Four of these join a drone's sprung landing bows to its floor, so 800 are needed a year. Take the bow's upper face as zero. The floor is 3 mm plywood with its underside at 33 mm and an 8.1 mm hole for the piece. On the way up it passes a 12.5 mm hole in the thin belly skin, and from about 8 mm to 33 mm it is bonded into a plastic block that is bored to suit. An M5 screw comes from below through the bow and reaches 11 mm in. It is undone in the field whenever a bow is changed. If one foot takes a whole 420 N landing load, one post is pushed up with 1.4 kN and its partner is pulled down with 1.0 kN.

A threaded round piece at 800 a year is bar work, so it is turned from 6061 aluminium. The thread survives repeated bow changes, which a thread in plastic would not.

The body is 12 mm in diameter, the most that passes the belly hole with some play, and 33 mm long. An 8 mm spigot enters the floor for 2.8 mm and stays just below its upper face. The shoulder alone would press the plywood with 1,400 / 62 = 23 MPa, which is too much. The bond in the block therefore has to carry the load: 1,400 / (π × 12 × 25) = 1.5 MPa.

The M5 thread is 15 mm deep, 4 mm more than the screw reaches. The 4.2 mm tapping hole runs right through. Both ends have 0.4 mm chamfers.

The part in FreeCAD (millimetres):

```python
"""Leg post. From the bow through the belly to the floor, tapped M5."""

import FreeCAD as App
import Part
from FreeCAD import Vector

PLY = 3
FLOOR_Z = 205
LEG_TOP = 172
POST_D = 12
POST_SPIGOT = 8
POST_THREAD = 15
POST_LENGTH = FLOOR_Z + PLY - LEG_TOP - 0.2
SHOULDER = FLOOR_Z - LEG_TOP

post = Part.makeCylinder(POST_D / 2, SHOULDER)
spigot = Part.makeCylinder(POST_SPIGOT / 2, POST_LENGTH - SHOULDER, Vector(0, 0, SHOULDER))
post = post.fuse(spigot).removeSplitter()

# the outer rims at the two ends
rims = [e for e in post.Edges
        if abs(e.CenterOfMass.z) < 1e-4 or abs(e.CenterOfMass.z - POST_LENGTH) < 1e-4]
post = post.makeChamfer(0.4, rims)

post = post.cut(Part.makeCylinder(2.1, 60))
post = post.cut(Part.makeCylinder(2.5, POST_THREAD))

result = post
Part.show(result)
```
